Design the footing that stays in the customer's floor when a one-tonne robot is exchanged. It is set into a pocket of 900 × 800 mm, on anchors that the foundation contractor welds underneath.

Take the robot's vertical axis as datum, x forward. The robot's foot reaches 292 mm forward and 272 mm to each side. A connector box reaches 431 mm behind the axis. All of this must stand on the footing. Eight M20 × 60 screws come down through 38 mm of foot and washer at x 258, y ±180; x 212, y ±236; x −166, y ±236; and x −216, y ±236.

A hard stop with the arm stretched out pulls with about 13 kN on a screw, in any direction of the arm. Floors are hosed down. We need 1,500 a year.

The footing has to cover the robot's outline and give eight screws a strong thread, so a flat plate is enough. It measures 815 × 690 mm: 460 mm behind the axis, 355 ahead and 345 to each side. That leaves at least 29 mm round the robot and fits the pocket.

Thickness follows from the thread. The screws reach 22 mm below the foot, and 25.4 mm takes all of that without nuts underneath. The 13 kN alone would put about 12 N/mm² of shear on the thread in S235, but tightening loads it far more. At 300 N m a screw clamps with about 80 kN, six times the pull, and the thread sees about 74 N/mm²; this steel yields in shear at about 130. So the thickness is enough, but 300 N m is the limit: the full torque of a class 12.9 screw, which clamps with some 220 kN, would put about 200 N/mm² on the thread and ruin it. S235 also welds readily to the anchors.

Plasma cuts this thickness quickly. The M20 holes are drilled in a jig, since their pattern must match any robot of the fleet, and tapped right through. The top edge gets a 0.5 mm chamfer, the corners a 4 mm radius, and the plate is painted against the wet.

CAD program (build123d, mm):

```python
"""Floor plate."""

import math
from collections import namedtuple
from build123d import *

Z = Vector(0, 0, 1)


def polar(radius, angle, centre=(0, 0)):
    return centre[0] + radius * math.cos(math.radians(angle)), centre[1] + radius * math.sin(math.radians(angle))


def oblong(a0, a1, b0, b1, *radius):
    return [(a0, b0, *radius), (a1, b0, *radius), (a1, b1, *radius), (a0, b1, *radius)]


LEAD = 0.8  # lead-in chamfer of seats and spigots
EDGE = 0.5
PITCH = {3: 0.5, 4: 0.7, 5: 0.8, 6: 1, 8: 1.25, 10: 1.5, 12: 1.75, 16: 2, 20: 2.5}
DRILL_POINT = 140
FLOOR_PLATE = (-460, 355, 345)  # rear, front, half width
FLOOR_PLATE_THICK = 25.4
ANCHOR_SPOTS = [(x, side * y) for x, y in ((258, 180), (212, 236), (-166, 236), (-216, 236)) for side in (1, -1)]
Seat = namedtuple("Seat", "name way level d high at boss fit", defaults=((0, 0), 0, False))  # a round face, bore or spigot (boss)
Flat = namedtuple("Flat", "name way level at size high corner angle", defaults=(8, 0))
Holes = namedtuple("Holes", "name way level spots d depth thread tap_depth pitch sink_d sink ream point", defaults=(0, 0, 0, 0, 0, False, DRILL_POINT))


def tapped(name, way, level, spots, m, deep, through=False, pitch=None, sink_d=0, sink=0):
    pitch = pitch or PITCH[m]
    return Holes(name, way, level, spots, round(m - pitch + 0.01, 1), deep + (4 if through else 3) * pitch, m, deep + 2.2 * pitch * through, pitch, sink_d, sink)


def point(way, level, spot=(0, 0)):
    a, b = spot
    return Vector(level, a, b) if way.X else Vector(a, level, b) if way.Y else Vector(a, b, level)


def place(way, level, spot=(0, 0), turn=0):
    """A location whose z is the way; its x is turned from the first toward the second of the other two axes."""
    return Plane(point(way, level, spot), x_dir=point(way, 0, polar(1, turn)), z_dir=way).location


def across(way, level):
    """A sketch plane whose two coordinates are those of the spots."""
    return Plane.YZ.offset(level) if way.X else Plane.XZ.offset(-level) if way.Y else Plane.XY.offset(level)


def outline(corners, plane=Plane.XY):
    """A face through corners (a, b) or (a, b, radius)."""
    turning = sum(p[0] * q[1] - p[1] * q[0] for p, q in zip(corners, [*corners[1:], corners[0]]))
    with BuildSketch(plane) as sketch:
        Polygon(*[c[:2] for c in (corners if turning > 0 else corners[::-1])], align=None)
        for a, b, radius in (c for c in corners if len(c) == 3):
            fillet(sketch.vertices().sort_by_distance((a, b, 0))[0], radius)
    return sketch.sketch


def prism(corners, way, start, end, taper=0, mode=Mode.ADD):
    """Extrudes an outline from one level to another."""
    extrude(outline(corners, across(way, start)), amount=abs(end - start), dir=point(way, 1 if end > start else -1), taper=taper, mode=mode)


def spun(profile, way=Z, at=(0, 0), mode=Mode.ADD):
    """Revolves a profile of (diameter, level) or (diameter, level, radius) about the axis through a spot."""
    axis, radial = point(way, 1), point(way, 0, (0, -1))
    plane = Plane(point(way, 0, at), x_dir=radial, z_dir=radial.cross(axis))
    revolve(outline([(d / 2, *rest) for d, *rest in profile], plane), Axis(plane.origin, axis), mode=mode)


def cutter(cut):
    """What one machined feature takes away, about z."""
    with BuildPart() as swept:
        if isinstance(cut, Flat):
            prism(oblong(-cut.size[0] / 2, cut.size[0] / 2, -cut.size[1] / 2, cut.size[1] / 2, cut.corner), Z, 0, cut.high)
        elif isinstance(cut, Seat):
            inner = [(cut.boss - 2 * LEAD, cut.high), (cut.boss, cut.high - LEAD)] if cut.fit and cut.boss else [(cut.boss, cut.high)]
            outer = [(cut.d, cut.high - LEAD), (cut.d + 2 * LEAD, cut.high)] if cut.fit and not cut.boss else [(cut.d, cut.high)]
            spun([(cut.boss, 0), (cut.d, 0), *outer, *inner])
        else:
            tip = cut.d / 2 / math.tan(math.radians(cut.point / 2)) * (cut.d <= 25)
            mouth = [(cut.d, -cut.tap_depth), (cut.thread, -cut.tap_depth), (cut.thread, 0)] if cut.thread else [(cut.d, 0)]
            sink = [(cut.sink_d, 0), (cut.sink_d, cut.sink)] if cut.sink else []
            spun([(0, -cut.depth - tip), (cut.d, -cut.depth), *mouth, *sink, (0, cut.sink)])
    return swept.part


def machine(cuts, frame=Location()):
    """Takes machined features out of the piece that is being built; slanted ones have a frame of their own."""
    for kind in ((Seat, Flat), Holes):
        tools = [tool.moved(frame * place(cut.way, cut.level, spot, getattr(cut, "angle", 0))) for cut in cuts if isinstance(cut, kind) for tool in [cutter(cut)] for spot in (cut.spots if kind is Holes else [cut.at])]
        if tools:
            add(tools, mode=Mode.SUBTRACT)


FLOOR_PLATE_OUTLINE = oblong(*FLOOR_PLATE[:2], -FLOOR_PLATE[2], FLOOR_PLATE[2], 4)
FLOOR_PLATE_CUTS = [tapped("anchor screws", Z, FLOOR_PLATE_THICK, ANCHOR_SPOTS, 20, FLOOR_PLATE_THICK, through=True)]

with BuildPart() as plate:
    prism(FLOOR_PLATE_OUTLINE, Z, 0, FLOOR_PLATE_THICK)
    chamfer(plate.faces().sort_by(Axis.Z)[-1].edges(), EDGE)
    machine(FLOOR_PLATE_CUTS)

result = plate.part
```
